- The face to which dealers bolt grippers and other tools on a robot arm.
- Tool side, to ISO 9409-1-50-7-M6: 63 mm outside, 31.5 H7 centring bore, seven M6 threads and one 6 H7 pin hole on a 50 mm circle, 45° apart.
- Gear side: output face 60 mm across, with a 24 mm centring recess 3 mm deep. Eight M4 threads on a 50 mm circle, midway between the tool's holes.
- The gear-side screws go in from the tool side, and none may stand above the tool face.
- Peak torque 56 N m; 320 N acting 76 mm ahead of the face.
- An index mark must show the zero position. There it meets a fixed mark on the wrist, on the side opposite the pin hole.
- Tools are changed often, in dust. 300 a year.

Two screw patterns share one 50 mm circle, and that governs the thickness. An M4 head sinks into an 8 mm counterbore 5 mm deep, with 7 mm left under it, so the disc is 12 mm thick. Between each counterbore and the next M6 thread 2.7 mm of metal remains.

Frequent tool changes wear threads, so the flange is C45, tapped through its full 12 mm. It is turned, then drilled, reamed and tapped on a mill.

A 23.96 mm spigot, 2.5 mm high, centres it on the gear and stays off the recess floor. The 31.5 mm bore is 6 mm deep. Eight M4 screws at about 4 kN each hold 8 × 4,000 × 0.15 × 0.025 = 120 N m by friction, twice the peak. A 2 mm dimple in the rim marks zero.

CAD program (build123d, mm):

```python
"""Tool flange. z = 0 is the end of its spigot; the disc lies on the gear at z = 2.5, and the tool face looks to +z at z = 14.5."""

import math
from typing import NamedTuple
from build123d import *

LEAD = 0.5  # lead-in chamfer, and the break of a cut edge that a hand meets
SLIP = 0.04  # comes off a pilot or a sliding shaft
TIGHT = 0.01  # the interference of a bearing ring
EASE = 0.02  # the play of a bearing ring that slides into place
RAMP = 20  # degrees: the lead-in of a journal or of a lip seal's track
PITCH = {3: 0.5, 4: 0.7, 5: 0.8, 6: 1, 8: 1.25, 10: 1.5, 12: 1.75, 16: 2, 20: 2.5}
CLEARANCE = {3: 3.4, 4: 4.5, 5: 5.5, 6: 6.6, 8: 9, 10: 11, 12: 13.5, 16: 17.5, 20: 22}
COUNTERBORE = {3: 6.5, 4: 8, 5: 10, 6: 11, 8: 15, 10: 18, 12: 20, 16: 26, 20: 33}


class Bolts(NamedTuple):
    """A set of screws. Its plane is the face that they go into, with the normal toward their heads."""

    spots: list
    size: int
    length: float
    grip: float  # from that face to the underside of the heads
    sunk: float = 0  # depth of the counterbore over the heads
    standard: str = "ISO4762"

    @property
    def thread(self):
        return math.ceil(self.length - self.grip + 2 * PITCH[self.size])

    @property
    def drill(self):
        return math.ceil(self.thread + 2 * PITCH[self.size])


def polar(radius, angle):
    return radius * math.cos(math.radians(angle)), radius * math.sin(math.radians(angle))


def circle_of(pcd, count, start=0):
    return [polar(pcd / 2, start + 360 * k / count) for k in range(count)]


def facing(origin, normal, across=None):
    """A plane whose x lies along the piece's x, or along its y if the normal does."""
    return Plane(origin, across or ((0, 1, 0) if normal[0] else (1, 0, 0)), normal)


NEAR = (0, 1, 0)


class Bearing(NamedTuple):
    bore: float
    outside: float
    width: float

    @property
    def shoulder(self):
        return round(self.bore + 0.3 * (self.outside - self.bore), 1)

    @property
    def journal(self):
        return round(self.bore + TIGHT, 2)

    @property
    def housing(self):
        return round(self.outside - TIGHT, 2)

    @property
    def sliding_journal(self):
        return round(self.bore - EASE, 2)

    @property
    def sliding_housing(self):
        return round(self.outside + EASE, 2)


B697 = Bearing(7, 17, 5)
B6900 = Bearing(10, 22, 6)


class StrainWave(NamedTuple):
    """Strain-wave gear unit with an input shaft of its own. The case flange sits on z = 0, the output face looks to +z."""

    flange: float
    pilot: float
    pilot_length: float
    body: float
    output: float
    face: float
    back: float  # how far the boss of the input bearing stands behind the flange
    input_bearing: Bearing  # in the case, between the mitre gear and the cam
    pilot_bearing: Bearing  # in the output flange, beyond the cam
    case_bolts: Bolts
    output_bolts: Bolts


A6_UNIT = StrainWave(84, 56, 5, 66, 60, 26, 9, B6900, B697, Bolts(circle_of(75, 8, 22.5), 4, 14, 7), Bolts(circle_of(50, 8, 22.5), 4, 12, 7, 5))
TOOL_FLANGE_D, TOOL_FLANGE_T, TOOL_CENTRING, TOOL_CENTRING_DEPTH, TOOL_PIN_D, TOOL_SPIGOT = 63, 12, 31.5, 6, 6, 24
TOOL_PIN, *TOOL_THREADS = circle_of(50, 8, 270)
TOOL_BOLTS = Bolts(TOOL_THREADS, 6, 20, 12, 8)
MARK = (2, 1.5)


class Turned(NamedTuple):
    """A round piece along z from 0: (diameter, up to z) of each step outside, and of each step of its bore."""

    outside: list
    inside: list = []
    tips: tuple = (LEAD, LEAD)  # chamfers of its two ends
    mouths: tuple = (LEAD, LEAD)  # and of its bore's
    ramps: tuple = ()  # diameters that run down to the next step in a lead-in cone

    @property
    def length(self):
        return self.outside[-1][1]


TOOL_FLANGE = Turned([(TOOL_SPIGOT - SLIP, 2.5), (TOOL_FLANGE_D, 2.5 + TOOL_FLANGE_T)], [(12, 2.5 + TOOL_FLANGE_T - TOOL_CENTRING_DEPTH), (TOOL_CENTRING, 2.5 + TOOL_FLANGE_T)])
SINK = (Align.CENTER, Align.CENTER, Align.MAX)
CUT = Mode.SUBTRACT


def revolved(outline, plane=Plane.XY, mode=Mode.ADD):
    """Revolves an outline of (radius, height) about the plane's normal."""
    with BuildSketch(Plane(plane.origin, plane.x_dir, -plane.y_dir)) as half:
        with BuildLine():
            Polyline(*outline, close=True)
        make_face()
    return revolve(half.sketch, Axis(plane.origin, plane.z_dir), mode=mode)


def on(plane, spots):
    return [plane.location * Pos(x, y) for x, y in spots]


def holes(plane, spots, *steps):
    """Stepped holes of (diameter, depth) under the plane."""
    with Locations(*on(plane, spots)):
        for diameter, depth in steps:
            Cylinder(diameter / 2, depth, align=SINK, mode=CUT)


def cleared(bolts, plane):
    """Clearance holes and counterbores in the piece that the screws clamp on the plane."""
    holes(plane.offset(bolts.grip), bolts.spots, (CLEARANCE[bolts.size], bolts.grip))
    if bolts.sunk:
        holes(plane.offset(bolts.grip + bolts.sunk), bolts.spots, (COUNTERBORE[bolts.size], bolts.sunk))


def contour(steps, length, side, ends, ramps=()):
    """(radius, z) along the outside (side 1) or the bore (side -1) of a round piece, with its edges chamfered."""
    points, start = [], 0
    for k, (diameter, end) in enumerate(steps):
        r = diameter / 2
        before = steps[k - 1][0] / 2 if k else r - side * 9
        after = steps[k + 1][0] / 2 if k + 1 < len(steps) else r - side * 9 * (end == length)
        leads = (LEAD if k else ends[0], ends[1] if end == length else LEAD)
        first, last = (min(lead, side * (r - other) / 3) for lead, other in zip(leads, (before, after)))
        points += [(r - side * first, start), (r, start + first)] if first > 0.3 else [(r, start)]
        if diameter in ramps:
            points += [(r, end - (r - after) / math.tan(math.radians(RAMP)))]
        else:
            points += [(r, end - last), (r - side * last, end)] if last > 0.3 else [(r, end)]
        start = end
    return points


def turned(piece):
    bore = contour(piece.inside, piece.length, -1, piece.mouths)
    solid_from = piece.inside[-1][1] if piece.inside else 0
    core = [(0, solid_from), (0, piece.length)] if solid_from < piece.length else []
    revolved(contour(piece.outside, piece.length, 1, piece.tips, piece.ramps) + (bore + core)[::-1])


FLANGE_MARK = facing((0, TOOL_FLANGE_D / 2, TOOL_FLANGE.length - TOOL_FLANGE_T / 2), NEAR)

spigot = TOOL_FLANGE.outside[0][1]
face = Plane.XY.offset(TOOL_FLANGE.length)
with BuildPart() as part:
    turned(TOOL_FLANGE)
    holes(face, TOOL_THREADS, (TOOL_BOLTS.size, TOOL_FLANGE_T))
    holes(face, [TOOL_PIN], (TOOL_PIN_D, TOOL_FLANGE_T))
    cleared(A6_UNIT.output_bolts, Plane.XY.offset(spigot))
    holes(FLANGE_MARK, [(0, 0)], MARK)

result = part.part
```
